Four of these posts hold a clear deck 25.4 mm above the metal chassis of a small indoor robot, leaving a battery bay between; that makes 200 a year. Taking the lower end as datum, a 4-40 screw enters 8 mm from below. From above comes either a 4-40 screw, 4.7 mm deep, or a threaded stud, 7 mm deep, and any post must suit either place. Together the four carry about 200 g of deck and boards, plus handling knocks. The edge of a foam pad lies 3.5 mm from the axis of the front posts.

The load is about half a newton per post, so the threads and the end faces decide the size. Bright 6061-T6 bar of 6.35 mm diameter clears the pad and leaves 1.75 mm of wall round a 4-40 thread.

Each end is faced square to give the 25.4 mm length, because four unequal posts would strain the deck. Both ends are tapped 9.5 mm deep, 1.5 mm more than the longest screw needs, so the post has no right way up and no screw bottoms. The core hole runs right through, which lets chips out while tapping. Small countersinks start the screws, and 0.3 mm chamfers take the sharp edge off the outside.

The part in CadQuery (millimetres):

```python
"""Standoff."""

import cadquery as cq

UNC_D = 2.84
LEAD_IN = 0.3
POST_D = 6.35
POST_L = 25.4
POST_THREAD = 9.5
POST_CORE, POST_EDGE = 2.25, 0.3

post = (
    cq.Workplane("XY")
    .circle(POST_D / 2)
    .extrude(POST_L)
    .edges("%CIRCLE")
    .chamfer(POST_EDGE)
    .faces(">Z")
    .workplane()
    .hole(POST_CORE)
)
for end in (">Z", "<Z"):
    post = (
        post.faces(end)
        .workplane()
        .cskHole(UNC_D, UNC_D + 2 * LEAD_IN, 90, depth=POST_THREAD)
    )

result = post
```
